Close the top of a toy robot's head and house its loudspeaker. Heights are from the floor; x is across and y to the rear.

The hole in the head is a rounded shape reaching x ±19.15, 19.65 to the front and 21.65 to the rear. The two head shells close round the part from front and back. Inside, screw posts run front to rear at x ±23.5, with their tops at about height 173.5. The underside of the head's skin is at about 176 beside the hole.

The speaker is 28 mm across and 5 deep, with a 1.1 mm rim. It fires upward, centred at y 1. Its rim is cemented all round to this part. A rib stands under it at height 171.2. The robot may be at most 200 mm tall.

A child leaning on the head puts 50 N on top of this part. 100,000 a year.

Fifty newtons have to reach the shells without glue or screws. A flat lip on each side, 14 mm long and 1.7 thick, reaches out to x 23.1 and lies over the screw posts. If the lips carry it all, each takes 25 N about 4 mm out: 25 x 4 / 6.7 = 15 MPa, comfortable for ABS. The same lips lie under the head's skin, so the crown can't be pulled off once the shells are closed.

The body is a low dome with its top at height 180 and walls of 1.5 mm, injection moulded and parted at the rim. It leaves 0.15 mm to the edge of the hole.

Under the roof a ring with a 28.3 mm recess centres the speaker's rim against a narrow seat at 176.6. Cemented there, the speaker has its magnet 0.4 mm above the rib. Under the 50 N the lips sink about 0.1 mm onto the posts and bend another 0.04, which leaves 0.26 mm. With the seat 0.3 mm lower, the magnet would land on the rib and the speaker would take part of the load. Over the cone the roof is about 2 mm thick, and four curved slots, 1.5 mm wide, let the sound out. Over a solid ledge, though, the plastic would be about 3.1 mm thick, twice the walls, and would sink in a ring that shows on top. So a groove between diameters 25.8 and 28.3 is cored up round the seat, to height 178. It leaves 1.5 to 1.8 mm of roof, and a seat 0.9 mm wide for the speaker's rim. The ring outside the groove is about 0.9 mm thick too: six tenths of the walls, as a rib behind a visible face should be.

The part in FreeCAD (millimetres):

```python
"""Crown."""

import math
import FreeCAD as App
import Part
from FreeCAD import Vector

FINE_DRAFT = 0.6
SMALL_WALL = 1.5
CROWN_X, CROWN_FRONT, CROWN_REAR, CROWN_SEAT, HEIGHT = 19, 19.5, 21.5, 173.6, 180
CROWN_CURVE = [(177.7, 0.1), (179.2, 0.2), (179.8, 5), (HEIGHT, 12.5)]  # z and inset of the poles of its dome
GRILLE_R, GRILLE_W, GRILLE_Y = 9.3, 1.5, 1
SPEAKER_D = 28
SPEAKER_Z = 176.6  # keeps the magnet off the rib when a child leans on the crown
SEAT_D, GROOVE_TOP = 25.8, 178  # the speaker's seat, and the groove round it that keeps the roof from sinking
TOP_SCREW = (23.5, 171.3)


def slope(angle):
    return math.tan(math.radians(angle))


def pin(d, tip, root, draft=FINE_DRAFT):
    """A round post or hole along Z on the speaker's axis: d across at tip, and wider by the draft toward root."""
    long = abs(root - tip)
    return Part.makeCone(d / 2, d / 2 + long * slope(draft), long, Vector(0, GRILLE_Y, tip), Vector(0, 0, root - tip))


def rib(x0, x1, y0, y1, tip, root, draft=FINE_DRAFT):
    """A block along Z with these sizes at tip, wider by the draft toward root."""
    more = abs(root - tip) * slope(draft)
    outlines = []
    for z, grow in ((tip, 0), (root, more)):
        corners = [(x0 - grow, y0 - grow), (x1 + grow, y0 - grow), (x1 + grow, y1 + grow), (x0 - grow, y1 + grow)]
        outlines.append(Part.makePolygon([Vector(x, y, z) for x, y in corners + corners[:1]]))
    return Part.makeLoft(outlines, True, True)


def spline(points, start, end):
    """A cubic spline through the points at parameters 0, 1, 2..., with these derivatives at its ends."""
    last = len(points) - 1
    ways = [start] + [Vector() for _ in range(last - 1)] + [end]
    for _ in range(40):  # settles the derivatives that make the curvature continuous
        for i in range(1, last):
            ways[i] = ((points[i + 1] - points[i - 1]) * 3 - ways[i - 1] - ways[i + 1]) * 0.25
    poles = [points[0], points[0] + start * (1 / 3)]
    for i in range(1, last):
        poles.append((points[i] + ways[i] * (1 / 3)) * 2 - (points[i + 1] - ways[i + 1] * (1 / 3)))
    poles += [points[-1] - end * (1 / 3), points[-1]]
    curve = Part.BSplineCurve()
    curve.buildFromPolesMultsKnots(poles, [4] + [1] * (last - 1) + [4], [float(k) for k in range(last + 1)], False, 3)
    return curve.toShape()


def arch(wide, high, fullness, place):
    """Half a superellipse from +wide over high to -wide, leaning in for draft; place(u, v) puts it in space."""
    lean, count = slope(1.5) * high, 14
    turns = [k * math.pi / 400 for k in range(401)]
    rise = [math.sin(t) ** (2 / fullness) if 0 < k < 400 else 0 for k, t in enumerate(turns)]
    fine = [place((wide - lean * r * (1 - r * r)) * math.copysign(abs(math.cos(t)) ** (2 / fullness), math.cos(t)), high * r) for t, r in zip(turns, rise)]
    run = [0]
    for a, b in zip(fine, fine[1:]):
        run.append(run[-1] + (b - a).Length)
    points = [fine[0]]
    for k in range(1, count):
        s = run[-1] * k / count
        i = sum(r <= s for r in run) - 1
        points.append(fine[i] + (fine[i + 1] - fine[i]) * ((s - run[i]) / (run[i + 1] - run[i])))
    points.append(fine[-1])
    ways = []
    for way in (1, -1):
        direction = place(-lean, way * high) - place(0, 0)
        ways.append(direction * (run[-1] / count / direction.Length))
    return spline(points, *ways)


def crown_outline(z, inset):
    return Part.Wire([arch(CROWN_X - inset, deep - inset, fullness, lambda u, v: Vector(way * u, way * v, z)) for way, deep, fullness in ((-1, CROWN_FRONT, 4.5), (1, CROWN_REAR, 3.2))])


def crown_body(wall=0.0):
    curve = Part.BezierCurve()
    curve.setPoles([Vector(z, inset, 0) for z, inset in CROWN_CURVE])
    length = curve.length()
    rows = []
    for k in range(11):
        at = curve.value(curve.parameterAtDistance(length * (k / 10) ** 1.4, 0.0))
        rows.append((at.x - wall, at.y + wall * (1 - at.y / 20)))
    dome = Part.makeLoft([crown_outline(z, inset) for z, inset in rows], True, False, False, 8)
    skirt = Part.makeLoft([crown_outline(CROWN_SEAT - wall, wall), crown_outline(*rows[0])], True, True)
    return dome.fuse(skirt).removeSplitter()


def slot_arc(start, size, z):
    """A round-ended slot of the grille, as a face at z."""
    a0, a1 = math.radians(start), math.radians(start + size)
    half = GRILLE_W / 2

    def at(r, a, along=0):
        return Vector(r * math.cos(a) - along * math.sin(a), GRILLE_Y + r * math.sin(a) + along * math.cos(a), z)

    inner, outer, middle = GRILLE_R - half, GRILLE_R + half, (a0 + a1) / 2
    arcs = [
        Part.Arc(at(outer, a0), at(outer, middle), at(outer, a1)),
        Part.Arc(at(outer, a1), at(GRILLE_R, a1, half), at(inner, a1)),
        Part.Arc(at(inner, a1), at(inner, middle), at(inner, a0)),
        Part.Arc(at(inner, a0), at(GRILLE_R, a0, -half), at(outer, a0)),
    ]
    return Part.Face(Part.Wire([arc.toShape() for arc in arcs]))


room = crown_body(SMALL_WALL)
# the speaker's ring
room = room.cut(pin(SPEAKER_D + 2.1, SPEAKER_Z - 2, HEIGHT))
room = room.fuse(pin(SPEAKER_D + 0.3, GROOVE_TOP, SPEAKER_Z - 2.1)).removeSplitter()  # the recess runs on up as the groove
room = room.cut(pin(SEAT_D, SPEAKER_Z, HEIGHT))
room = room.fuse(pin(SPEAKER_D - 4, HEIGHT - SMALL_WALL - 0.6, SPEAKER_Z - 0.1)).removeSplitter()

crown = crown_body()
crown = crown.fuse(rib(-TOP_SCREW[0] + 0.4, TOP_SCREW[0] - 0.4, -7, 7, CROWN_SEAT + 1.7, CROWN_SEAT)).removeSplitter()  # lips that lie on the shells' top posts
crown = crown.cut(room)
for turn in range(0, 360, 90):
    crown = crown.cut(slot_arc(turn + 14, 62, SPEAKER_Z).extrude(Vector(0, 0, 5)))
crown = crown.cut(pin(10.4, HEIGHT - 0.35, HEIGHT + 0.1, 50))

result = crown.removeSplitter()
Part.show(result)
```
